- Covers a white signal LED on a small aircraft and spreads its light. Six per craft, 300,000 a year.
- Datum: the seat on the outer skin, z = 0, outward positive.
- Four seats: a 3.15 mm hole square through a 1.2 mm wall.
- Two seats: a recess 6 mm across and a 3.45 mm hole through a wall of about 1.3 mm. This hole runs 28° off the lens's axis and crosses it 0.65 mm below the seat.
- The LED, 2.8 mm wide and 20 mA, is stuck to the lens's inner end and must clear the wall.
- It may stand out by 2 mm at most.
- Outdoors, 0 to 40 °C, knocked in a bag.

One shape has to suit both kinds of seat, so the tighter limits rule. The stem is 2.94 mm across, which leaves 0.2 mm in the straight hole and still passes the slanted one. It reaches 1.65 mm below the seat, past either wall, so its flat end takes the LED clear of the plastic around it. A 0.3 mm chamfer there leads it in.

The head is 5.4 mm across, inside the 6 mm recess, and covers both holes. It has a 0.65 mm rim and a dome that stands 1.65 mm above the seat.

I choose milky polycarbonate: it spreads the light of a single chip and survives knocks that would crack acrylic. It is moulded and parted under the head, so the line is hidden on the seat. Being round, it needs no orientation when it is glued in.

CAD program (CadQuery, mm):

```python
"""Light lens. z points outward; the seat is at z = -LAMP_SUNK, 0.35 mm below the origin."""

import math

import cadquery as cq

LAMP_D = 5.4
LAMP_STEM = 3
LAMP_SUNK = 0.35
LAMP_DEEP = 2

# the dome is 1 mm high and level at its top
dome_r = ((LAMP_D / 2) ** 2 + 1) / 2
dome_mid = (LAMP_D / 4, 1.3 - dome_r + math.sqrt(dome_r**2 - (LAMP_D / 4) ** 2))

lens = (
    cq.Workplane("XZ")
    .polyline(
        [
            (0, 1.3),
            (0, -LAMP_DEEP),
            (LAMP_STEM / 2 - 0.3, -LAMP_DEEP),
            (LAMP_STEM / 2 - 0.03, 0.3 - LAMP_DEEP),
            (LAMP_STEM / 2 - 0.03, -LAMP_SUNK),
            (LAMP_D / 2, -LAMP_SUNK),
            (LAMP_D / 2, 0.3),
        ]
    )
    .threePointArc(dome_mid, (0, 1.3))
    .close()
    .revolve(360, (0, 0, 0), (0, 1, 0))
)

result = lens
```
